All the cooling water of an induction furnace reaches one upright header, which shares it among nine circuits. Design the header's pipe; 60 are needed a year.

Heights from its lower end, which is closed by a cap:
- Water comes from above through a DN80 elbow, 89 mm outside, whose lower end is at 866 mm.
- Eight outlets face one way, 118 mm apart, from 23 to 849 mm. The lowest and highest take nipples 20.96 mm outside, with 15 mm valves; the others 26.44 mm, with 20 mm valves.
- A ninth outlet, for 26.44 mm, is at 307 mm, a quarter turn clockwise from the eight, seen from above.
- A gauge nipple of 13.16 mm is at 795 mm, opposite the eight.
- Flow 46 m³/h at 3 bar, tested at 4.5 bar. Softened water.
- Nipples, elbow and cap are stainless steel and are joined for good.

I take 89 × 3 pipe in 304, sawn to 866 and drilled in a jig. It matches the elbow, doesn't rust into the narrow circuits, and can be TIG welded to the other stainless pieces.

The size suits the flow. The 83 bore has 5411 mm², so 46 m³/h moves at 2.4 m/s. All nine valve bores together have about 2550 mm², less than half, so every circuit sees nearly the same pressure. At 4.5 bar the wall's hoop stress is 0.45 × 83 / 6 = 6 MPa; 3 mm is there for welding.

The holes are 21, 26.5 and 13.25, each less than 0.1 over its nipple, so the nipples stand straight for the weld. The top hole's edge stays 6.5 from the end, which is close to the elbow's seam, so that seam needs care.

CAD program (build123d, mm):

```python
"""Supply barrel."""

import math
from build123d import *

G14, G12, G34 = (13.16, 1.337), (20.96, 1.814), (26.44, 1.814)
MAIN = (89, 3)
ELBOW_R = 114
MANIFOLD_FOOT = 998
MANIFOLD_TOP = 1978
BRANCH_TOP, BRANCH_PITCH, BRANCHES, SMALL_ROWS = 1847, 118, 8, (1, 8)
BACK_BRANCH_Z = 1305
GAUGE_Z = 1793
VALVE_20 = (G34, 20, 62, 14, 32, 28, 60, 105)
VALVE_15 = (G12, 15, 55, 13, 26, 21, 52, 85)
X, Y, Z = Vector(1, 0, 0), Vector(0, 1, 0), Vector(0, 0, 1)
UP = (Align.CENTER, Align.CENTER, Align.MIN)


def on(at, z=Z, x=None):
    """The place at a point, with a piece's z (and x) along the given ways."""
    return Plane(origin=at, x_dir=x if x is not None else Y if abs(z.X) > 0.99 else (X - z * X.dot(z)), z_dir=z).location


def branch_z(row):
    return BRANCH_TOP - (row - 1) * BRANCH_PITCH


def valve_size(row):
    return VALVE_15 if row in SMALL_ROWS else VALVE_20


def seat(thread):
    """The drilled hole that a weld nipple stands in."""
    return math.ceil(thread[0] * 4) / 4


BARREL_L = MANIFOLD_TOP - ELBOW_R - MANIFOLD_FOOT


def barrel_holes(side):
    holes = [(-side * X, branch_z(row), seat(valve_size(row)[0])) for row in range(1, BRANCHES + 1)]
    holes += [(Y, BACK_BRANCH_Z, seat(G34)), (side * X, GAUGE_Z, seat(G14))]
    return [(way, z - MANIFOLD_FOOT, d) for way, z, d in holes]


size = MAIN
length = BARREL_L
holes = barrel_holes(1)

outside, wall = size
with BuildPart() as tube:
    Cylinder(outside / 2, length, align=UP)
    Cylinder(outside / 2 - wall, length, align=UP, mode=Mode.SUBTRACT)
    for way, z, d in holes:
        with Locations(on((0, 0, z), way)):
            Cylinder(d / 2, outside, align=UP, mode=Mode.SUBTRACT)

result = tube.part
```
